This part ends the carbon mast that carries a drone's satellite compass, and lets it be taken off by hand and put back on the same heading. The fixed socket's mouth is the datum: its bore is 7 mm across and 9.5 mm deep, with a flat 2.8 mm from the axis that runs into the round with corners of 1.3 mm radius. The mast is a tube of 7 mm outside and 5 mm inside, standing on the same axis above. An M12 x 1 hand nut locks the joint. It has an 8.8 mm hole in its floor, whose inner face lies 2.5 mm above the mouth, and its skirt reaches 7.3 mm below. If the mast is put in turned wrongly, the nut must not catch. A 2.5 mm cable runs through. The load is about 40 g, 67 mm up, in all weathers, on 300 aircraft a year.

I run the locating flat along the whole 9 mm spigot. A mast that is turned wrongly then stays at least 8.3 mm high, since no more than the 0.7 mm taper at its tip can enter. That leaves the nut's skirt at least 1 mm above the socket, clear of any thread. The spigot is 6.95 mm across with its flat at 2.75 mm, a close sliding fit, and a 45 degree taper at the tip finds the bore.

Above it a collar, 10.7 mm across and 2.5 mm thick, rests on the socket's mouth. It fits inside the nut's thread, and the nut's floor presses on it.

The upper end is a cup, 8.6 mm outside so that the nut's 8.8 mm hole passes over it. Its 7.2 mm bore takes the tube 10.5 mm deep, with 0.1 mm of glue all round. That leaves a 0.7 mm wall, ample for 40 g.

A 4 mm bore carries the cable, with room for a thin nylon sleeve against chafing. At the flat 0.75 mm of metal remains. The part is turned from 6061-T6, and only the flat is milled.

The part in CadQuery (millimetres):

```python
"""Mast plug."""

import math

import cadquery as cq

GLUE = 0.2
LEG_BORE = 12
KEY_PLAY = 0.1
MAST_D = 7
MAST_KEY, MAST_KEY_R, MAST_KEY_L = 2.8, 1.3, 9  # the flat sets the compass's heading
MAST_PLUG_END, MAST_BORE, MAST_TUBE_Z = -MAST_KEY_L, 4, 3
MAST_PLUG_OUT = [(MAST_D - 1.45, MAST_PLUG_END), (MAST_D - 0.05, MAST_PLUG_END + 0.7), (MAST_D - 0.05, 0), (10.7, 0), (10.7, 2.5), (8.6, 2.5), (8.6, 13.5)]
MAST_PLUG_IN = [(MAST_BORE, MAST_PLUG_END), (MAST_BORE, MAST_TUBE_Z), (MAST_D + GLUE, MAST_TUBE_Z), (MAST_D + GLUE, 13.5)]


def half_section(outside, inside):
    """The section of a turned piece, from its outer and inner profile."""
    points = [(d / 2, z) for d, z in [*outside, *reversed(inside)]]
    return cq.Workplane("XZ").polyline(points).close()


def key_cut(d, flat, corner):
    """What is milled off a round spigot to leave its key, a flat toward +y with rounded corners."""
    # centre of the corner's arc, which touches both the flat and the round
    cy = flat - corner
    cx = math.sqrt((d / 2 - corner) ** 2 - cy**2)
    angle = math.atan2(cy, cx)
    x, y = d / 2 * math.cos(angle), d / 2 * math.sin(angle)
    middle = (angle + math.pi / 2) / 2
    mx, my = cx + corner * math.cos(middle), cy + corner * math.sin(middle)
    return (
        cq.Workplane("XY")
        .moveTo(x, y)
        .threePointArc((mx, my), (cx, flat))
        .lineTo(-cx, flat)
        .threePointArc((-mx, my), (-x, y))
        .lineTo(-LEG_BORE, y)
        .lineTo(-LEG_BORE, y + LEG_BORE)
        .lineTo(LEG_BORE, y + LEG_BORE)
        .lineTo(LEG_BORE, y)
        .close()
    )


plug = half_section(MAST_PLUG_OUT, MAST_PLUG_IN).revolve(360, (0, 0, 0), (0, 1, 0))
plug = plug.cut(key_cut(MAST_D - 0.05, MAST_KEY - KEY_PLAY / 2, MAST_KEY_R).extrude(-MAST_KEY_L))

result = plug
```
